Two fans draw kitchen air into a drum through slots in its sloping lower panel. Grease and dust must stay out of the coil behind them. Design the filter that lies on the panel's inner face; 500 a year.

Datum: the panel's fold line and the drum's centreline, measured in the panel's plane. One row of slots spans 142 mm each side of centre, 32 to 58 mm from the fold. A second spans 114 mm, 62 to 88 mm from the fold.

The fans are 80 mm square, centred 42.5 mm each side and 60 mm from the fold. Each stands on four posts, 7.1 mm thick, at ±35.75 mm both ways from its centre. The fans' undersides are 4.5 mm above the panel.

The drum wall limits the half-width to 194 mm at 16 mm from the fold, 167 at 60 and 114 at 104. The drum tilts by 135°, so nothing may shift. Service staff replace the filter from inside.

Open-cell foam lets the air through, catches grease and can be held by squeezing. I make it 5 mm thick for the 4.5 mm space, so the fans press it down by 0.5 mm. The eight posts pass through 7.1 mm holes and stop it sliding when the drum tilts. No frame is needed, and a new mat goes in when the fans are unscrewed.

The fans do not hold the ends. They reach only 42.5 + 40 = 82.5 mm from the centre, so the last 67.5 mm on each side would lie loose over the slots and could hang off the panel when the drum tilts. I therefore tape each end down with a strip of double-sided tape, 6 mm wide and 30 mm long, on the underside in the 8 mm margin outside the first row, where it covers no slot. The tape is peeled off with the old mat, and the panel is wiped free of grease before the new one goes in.

The outline follows the slots. It is 300 mm wide from 16 to 60 mm from the fold, then tapers to 208 mm at 104 mm. The first row is overlapped by 8 mm at its ends. At the far corner of the second row the slanting edge still lies more than 5 mm outside the slot. The taper also keeps the mat at least 5 mm inside the curved wall.

Corners are rounded to 8 mm so they do not lift or tear. The mat is laser-cut from sheet, outline and holes together, with no tool to make.

The model, in build123d:

```python
"""Filter mat."""

import math
from functools import cache
from build123d import *

def grid(us, vs):
    return [(u, v) for u in us for v in vs]


def both(size, middle=0):
    return (middle - size, middle + size)


DRUM_FAN, DRUM_FANS_AT, FAN_POST = 80, grid(both(42.5), [-60]), (7.1, 6)  # on the sloping face, from its fold
MAT_T = 5
FAN_HOLES = {80: grid(both(35.75), both(35.75)), 120: grid(both(52.5), both(52.5))}
CUT = Mode.SUBTRACT
WAY = {"X": Vector(1, 0, 0), "Y": Vector(0, 1, 0), "Z": Vector(0, 0, 1)}


def corners(points, radii, closed, offset):
    """Lines and corner arcs along the points, moved to the left by offset."""
    points, path = [Vector(*p) for p in points], []
    for k, p in enumerate(points):
        a = (p - points[k - 1]).normalized() if closed or k else (points[1] - p).normalized()
        b = (points[(k + 1) % len(points)] - p).normalized() if closed or k < len(points) - 1 else a
        turn = math.atan2(a.cross(b).Z, a.dot(b))
        left = Vector(-a.Y - b.Y, a.X + b.X).normalized()
        p += left * offset / math.cos(turn / 2)
        r = radii[k] and radii[k] - math.copysign(1, turn) * offset
        reach = r * math.tan(abs(turn) / 2)
        path.append((p - a * reach, p + left * math.copysign(r / math.cos(turn / 2) - r, turn), p + b * reach))
    edges = []
    for k, (start, middle, end) in enumerate(path):
        if (closed or k) and (start - path[k - 1][2]).length > 1e-6:
            edges.append(Edge.make_line(path[k - 1][2], start))
        if (end - start).length > 1e-6:
            edges.append(Edge.make_three_point_arc(start, middle, end))
    return edges


def shape(points, radii=0, inset=0):
    """Sketch: a polygon with rounded corners, drawn in by inset."""
    radii = radii if isinstance(radii, (list, tuple)) else [radii] * len(points)
    anticlockwise = sum(p[0] * q[1] - p[1] * q[0] for p, q in zip(points, [*points[1:], points[0]])) > 0
    return Face(Wire(corners(points, radii, True, inset if anticlockwise else -inset)))


def disc(d, centre=(0, 0)):
    return Face(Wire.make_circle(d / 2, Plane.XY.shift_origin((*centre, 0))))


def plane(axis, at):
    """Sketches across X are in y and z, across Y in x and z, across Z in x and y."""
    return {"X": Plane.YZ.offset(at), "Y": Plane.XZ.offset(-at), "Z": Plane.XY.offset(at)}[axis]


def pad(sketch, axis, span, mode=Mode.ADD):
    """Feature: the sketch extruded along an axis between two limits."""
    faces = [plane(axis, min(span)) * face for face in (sketch if isinstance(sketch, list) else [sketch])]
    extrude(faces, amount=abs(span[1] - span[0]), dir=WAY[axis], mode=mode)


def bosses(spots, d, axis, span, mode=Mode.ADD):
    pad([disc(d, spot) for spot in spots], axis, span, mode)


def holes(spots, d, axis, span):
    bosses(spots, d, axis, span, CUT)


def moved(spots, centre):
    return [(centre[0] + u, centre[1] + v) for u, v in spots]


FAN_POSTS = [spot for fan in DRUM_FANS_AT for spot in moved(FAN_HOLES[DRUM_FAN], fan)]


@cache
def make_filter_mat():
    half = [(150, -16), (150, -60), (104, -104)]  # the ends, which the fans don't reach, are taped down outside the slots
    with BuildPart() as mat:
        pad(shape(half + [(-x, y) for x, y in half[::-1]], 8), "Z", (0, MAT_T))
        holes(FAN_POSTS, FAN_POST[0], "Z", (0, MAT_T))
    return mat.part


result = make_filter_mat()
```
